The left wrist of a tote-carrying robot pitches on a cross pin and rolls on a servo below it. Please design the link between the two.

Datum: the pitch axis at the forearm's middle, x outward, y backward, z up.

- Forearm knuckle: x = -17 to 23, radius 9, with bushes for an 8 x 50 pin that is fixed in your part.
- Drive link: 3 thick, its inner face at x = 28.7. It acts at y = -19, z = 0 on a shoulder screw with M5 thread, with up to 950 N at 0° of pitch and 1,900 N at 60°.
- Roll servo: mounting face y = -21, axis z = -46, pilot 28, four M3 on a 37 circle at 45°. Its 44 mm body lies behind that face.
- The hand turns in front, from y = -27.
- A rear cowl needs two M3 threads at x = ±13, z = -19, in a face at y = 9.

The hand carries 49 N, 120 below the axis, and twice that at a footfall. Pitch range -45° to 60°. 150 a year.

Three functions meet at right angles here: a fork on the pin, a lever for the link and a wall for the servo. One piece milled from a 7075 billet keeps them in line and saves joints near the hand. It is tumbled and anodised black.

Two 5 mm ears stand 0.5 mm outside the knuckle. Both are bored 7.97 mm in line, so the pin is pressed in and turns only in the forearm's bushes. The outer ear reaches forward to y = -26 and takes the link's M5 thread, 19 mm from the axis. It thus serves as the lever, and no separate arm is needed.

A 6 mm bar joins the ears below the knuckle, and its rear edge holds the cowl's two screws. From its front hangs the servo's wall, 5 mm thick, with a 28 mm pilot bore. The M3 heads are sunk in it, because the hand turns only 1 mm away.

The part in CadQuery (millimetres):

```python
"""Left wrist yoke."""

import cadquery as cq

WRIST = 46
LEAD = 0.4  # lead-in chamfer of seats and pilots

CLEARANCE = 3.4
HEAD_D = 5.5  # ISO 4762

# bought whole, for wrists and neck
SERVO_PILOT = 28
SERVO_M, SERVO_CIRCLE, SERVO_COUNT = 3, 37, 4
SERVO_PLATE = 5  # thickness of the link's wall that it is bolted to

SERVO_R = 23
SPINE_X = 18 + SERVO_PLATE
KNUCKLE_X = -17
KNUCKLE_R = 9
WRIST_PIN_D = 8
LEVER = 19
LEVER_X = SPINE_X + 5.5
EAR_T = 5
WRIST_PIN_HOLE = WRIST_PIN_D - 0.03
WRIST_ROLL_Y = -21
BAR_Z = -22
COWL_M = 3
COWL_DEPTH = 8


def make_left_wrist_yoke():
    inner, front = KNUCKLE_X - 0.5 - EAR_T, WRIST_ROLL_Y - SERVO_PLATE
    near = cq.selectors.NearestToPointSelector

    bar = cq.Workplane("XY", origin=(inner, front, BAR_Z)).box(
        LEVER_X - inner, KNUCKLE_R - front, 6, centered=False
    )
    pin_ear = (
        cq.Workplane("XY", origin=(inner, -KNUCKLE_R, BAR_Z))
        .box(EAR_T, 2 * KNUCKLE_R, KNUCKLE_R - BAR_Z, centered=False)
        .edges("|X and >Z")
        .fillet(8.5)
    )
    ear_x = LEVER_X - EAR_T / 2
    lever_ear = (
        cq.Workplane("YZ", origin=(LEVER_X - EAR_T, 0, 0))
        .polyline([(front, BAR_Z), (KNUCKLE_R, BAR_Z), (KNUCKLE_R, KNUCKLE_R), (-4, KNUCKLE_R), (front, 4)])
        .close()
        .extrude(EAR_T)
        .edges(near((ear_x, KNUCKLE_R, KNUCKLE_R)))
        .fillet(8.5)
        .edges(near((ear_x, -4, KNUCKLE_R)))
        .fillet(9)
        .edges(near((ear_x, front, 4)))
        .fillet(6)
    )
    bottom = -WRIST - SERVO_R
    wall = (
        cq.Workplane("XZ", origin=(0, WRIST_ROLL_Y, 0))
        .polyline([(inner, bottom), (-inner, bottom), (-inner, -32), (LEVER_X, BAR_Z), (inner, BAR_Z)])
        .close()
        .extrude(SERVO_PLATE)
        .edges("|Y and <Z")
        .fillet(22)
        .edges(near((-inner, (front + WRIST_ROLL_Y) / 2, -32)))
        .fillet(12)
    )
    yoke = bar.union(pin_ear).union(lever_ear).union(wall)

    # the pilot's bore and sunk screw holes
    roll = cq.Workplane("XZ", origin=(0, WRIST_ROLL_Y, -WRIST))
    pilot = roll.circle(SERVO_PILOT / 2).extrude(SERVO_PLATE)
    screws = (
        roll.polarArray(SERVO_CIRCLE / 2, 45, 360, SERVO_COUNT)
        .circle(CLEARANCE / 2)
        .extrude(SERVO_PLATE)
    )
    heads = (
        roll.workplane(offset=SERVO_PLATE - SERVO_M)
        .polarArray(SERVO_CIRCLE / 2, 45, 360, SERVO_COUNT)
        .circle((HEAD_D + 0.6) / 2)
        .extrude(SERVO_M)
    )
    yoke = yoke.cut(pilot).cut(screws).cut(heads)

    pin = cq.Workplane("YZ", origin=(inner, 0, 0)).circle(WRIST_PIN_HOLE / 2).extrude(60)
    lever = cq.Workplane("YZ").center(-LEVER, 0).circle(5 / 2).extrude(LEVER_X)
    cowl = (
        cq.Workplane("XZ", origin=(0, KNUCKLE_R, BAR_Z + 3))
        .pushPoints([(-13, 0), (13, 0)])
        .circle(COWL_M / 2)
        .extrude(COWL_DEPTH)
    )
    yoke = yoke.cut(pin).cut(lever).cut(cowl)

    return (
        yoke.edges(near((0, WRIST_ROLL_Y, -WRIST)))
        .chamfer(LEAD)
        .edges(near((inner, 0, 0)))
        .chamfer(LEAD)
    )


result = make_left_wrist_yoke()
```
